Your shaft takes a plain servo motor shaft, Ø19 × 40, and drives a bevel gear whose axis crosses at 90°, 86.5 mm above the motor's face. That face is the datum.

A clamping collar, bore Ø22, sits at 7.2 to 20.2. A 3 mm pin points inward from it at 13.7 and ends 10 mm from the axis; loosened, the collar must stay on. A seal lip runs at 26. Two back-to-back bearings, 25 × 47 × 12, fill 30.5 to 54.5, with a 0.3 mm shim below; their housing ends at 59.

The driven gear has 20 teeth, module 2.5, 20° pressure angle and a 20° right-hand spiral, with teeth 17 to 25 mm from the crossing. Its Ø15.5 shaft passes through the crossing.

Expect 32 N·m both ways, 810 N of thrust towards the motor and 3,500 rpm. Grease above the seal must not reach the motor. 1,200 a year.

The bevel is cut on the shaft's end, since a separate gear would need a joint where there is no length for one. 31CrMoV9 is turned, the 20 teeth are milled on five axes, and the piece is nitrided with the clamping end masked, so that it stays springy.

The bore is 19.01 mm and ends blind at 52.2, so grease cannot pass through it. Four slits, 1.5 mm wide and 16 mm long, let the Ø22 end close on the motor shaft. They stop at 23.2, below the seal lip. A Ø3.4 hole takes the collar's pin loosely, so it does not hinder clamping.

A Ø32 shoulder at 54.5 puts the 810 N on the bearings; a circlip groove holds them from below. The thinnest section is the slit end: four walls 1.5 × 14.6 mm take 32/0.01025 N at 36 MPa in shear. The toe face stops 17 mm short of the crossing, 9 mm clear of the other shaft.

CAD program (CadQuery, mm):

```python
"""Input shaft. The driving bevel is cut on its end."""

from math import acos, asin, atan, cos, dist, log, pi, radians, sin, tan
import cadquery as cq

FRAME = 90
HALF = FRAME / 2
ADAPTER_H = 25
NECK_H = 16.5
BREAK = 0.3
EDGE = 0.5
SEAT_R = 0.4  # inside corners of the gears
K5 = 0.01
G6 = 0.01
B6205 = (25, 52, 15)
B7005 = (25, 47, 12)
LIP_SEAL = (24, 40, 7)
SHIM = 0.3  # the middle one of a set that goes from 0.2 to 0.4 in steps of 0.02
CLIP25 = (25, 23.9, 1.2, 1.3)
UNDERCUT, UNDERCUT_W = 0.5, 1.5  # run-out of the grinding wheel
PRESSURE = 20
SHOULDER_D = 32
BEVEL_M, BEVEL_Z, BEVEL_PLAY = 2.5, 20, 0.05
SPIRAL = 20  # under 21 degrees the thrust parts the gears in both senses of turning
CROWNING = 0.01  # each flank falls away by this at toe, heel and tip
ADDENDUM, DEDENDUM, TOE, HEEL = 0.85 * BEVEL_M, 1.15 * BEVEL_M, 17, 28
CONE, BEVEL_R = pi / 4, BEVEL_M * BEVEL_Z / 2
CONE_L = BEVEL_R / sin(CONE)
MOTOR_D = 19 + G6
MOUTH_Z = 7.2
BORE_END = 52.2
NECK_SHOULDER = 5.5
HUB_D = 22
COLLAR_D = 46
COLLAR_H = 13
SLIT_W = 1.5
TRACK_Z, SLIT_L = 22.5, 16
KEEPER_D = 3.4  # the collar's pin stands loose in this hole of the hub
AXIS_Z = ADAPTER_H + NECK_H + HALF
PAIR_Z = ADAPTER_H + NECK_SHOULDER
PAIR_TOP = PAIR_Z + 2 * B7005[2]
JOURNAL_D = B6205[0] + K5
SLEEVE_D = HUB_D - G6


def polar(r, angle):
    return r * cos(angle), r * sin(angle)


def contour(*corners):
    """Half section of a turned piece, up the outside and down the inside: (diameter, z[, chamfer])."""
    points = []
    for k, (d, z, *size) in enumerate(corners):
        if not size:
            points.append((d, z))
            continue
        for d2, z2, *_ in (corners[k - 1], corners[(k + 1) % len(corners)]):
            share = size[0] / dist((d / 2, z), (d2 / 2, z2))
            points.append((d + (d2 - d) * share, z + (z2 - z) * share))
    return points


def journal(clip, shoulder, end):
    """Corners of a bearing journal, from the undercut at its shoulder to the far flank of its circlip's groove."""
    seat, groove, _, width = clip
    way = 1 if end > shoulder else -1
    start, stop = shoulder + way * UNDERCUT_W, end - way * width
    return [(seat - UNDERCUT, shoulder), (seat - UNDERCUT, start), (seat + K5, start),
            (seat + K5, stop), (groove, stop), (groove, end), (seat + K5, end)][::way]


CROWN_D, CROWN_AT = 2 * (BEVEL_R + ADDENDUM * cos(CONE)), BEVEL_R - ADDENDUM * sin(CONE)
HEEL_D = 2 * (2 * BEVEL_R - HEEL)
BEVEL_CONES = [(CROWN_D * TOE / CROWN_AT, TOE), (CROWN_D, CROWN_AT), (HEEL_D, HEEL)]


def bevel_gap(z, hand):
    """Points round a tooth gap in the plane z: crowned spherical involutes and a round root, on a logarithmic spiral."""
    base = asin(sin(CONE) * cos(atan(tan(radians(PRESSURE)) / cos(radians(SPIRAL)))))
    working, clearance = atan(ADDENDUM / CONE_L), (DEDENDUM - ADDENDUM) / CONE_L
    twist = hand * tan(radians(SPIRAL)) / sin(CONE)

    def involute(cone):
        return acos(cos(cone) / cos(base)) / sin(base) - acos(tan(base) / tan(cone))

    def ease(cone):
        along = (2 * z * cos(CONE) / cos(cone) - BEVEL_R - TOE) / (BEVEL_R - TOE)
        return CROWNING * (along ** 2 + max(0, (cone - CONE) / working) ** 2) / (z * tan(cone))

    cones = [CONE + working * k for k in (-1, -0.8, -0.4, 0, 0.6, 1.2)]
    side = [(c, pi / 2 / BEVEL_Z + BEVEL_PLAY / 4 / BEVEL_R + involute(c) - involute(CONE) + ease(c)) for c in cones]
    side = [(cones[0] - 0.7 * clearance, 0.65 * side[0][1])] + side
    gap = [(c, -half) for c, half in side[::-1]] + [(cones[0] - clearance, 0)] + side
    return [polar(z * tan(c), half + twist * log(z / cos(c) / CONE_L)) for c, half in gap]


def tooth_gap(hand):
    sections = [
        cq.Workplane("XY", origin=(0, 0, z)).spline(bevel_gap(z, hand)).close().val()
        for z in range(TOE - 1, HEEL + 1, 2)
    ]
    return cq.Solid.makeLoft(sections)


HUB_TOP, KEEPER_Z = MOUTH_Z + COLLAR_H, MOUTH_Z + COLLAR_H / 2
INPUT_CLIP = PAIR_Z - SHIM - CLIP25[2]
JOURNAL_Z = INPUT_CLIP - 1.7  # the land that DIN 471 asks for
INPUT_SHAFT = contour(
    (SLEEVE_D, MOUTH_Z, BREAK), (SLEEVE_D, HUB_TOP), (LIP_SEAL[0], TRACK_Z), (LIP_SEAL[0], JOURNAL_Z - BREAK),
    (JOURNAL_D, JOURNAL_Z), *journal(CLIP25, PAIR_TOP, INPUT_CLIP), (SHOULDER_D, PAIR_TOP), (SHOULDER_D, AXIS_Z - HEEL),
    *[(d, AXIS_Z - z) for d, z in BEVEL_CONES[::-1]],
    (0, AXIS_Z - TOE), (0, BORE_END), (MOTOR_D, BORE_END), (MOTOR_D, MOUTH_Z, EDGE))

shaft = (
    cq.Workplane("XZ")
    .polyline([(d / 2, z) for d, z in INPUT_SHAFT])
    .close()
    .revolve(360, (0, 0, 0), (0, 1, 0))
)
shaft = (
    shaft.edges("%CIRCLE")
    .filter(lambda e: abs(e.radius() - SHOULDER_D / 2) < 0.01 and abs(e.Center().z - (AXIS_Z - HEEL)) < 0.01)
    .fillet(SEAT_R)
)

gap = tooth_gap(-1)
apex = cq.Location((0, 0, AXIS_Z), (1, 0, 0), 180)
gaps = cq.Workplane("XY").newObject([
    gap.moved(apex * cq.Location((0, 0, 0), (0, 0, 1), (90 + 360 * k) / BEVEL_Z))
    for k in range(BEVEL_Z)
])
shaft = shaft.cut(gaps)

slit = cq.Workplane("XY", origin=(0, 0, MOUTH_Z)).rect(COLLAR_D, SLIT_W).extrude(SLIT_L)
shaft = shaft.cut(slit).cut(slit.rotate((0, 0, 0), (0, 0, 1), 90))

keeper = cq.Workplane("YZ", origin=(0, 0, KEEPER_Z)).circle(KEEPER_D / 2).extrude(HUB_D)
result = shaft.cut(keeper)
```
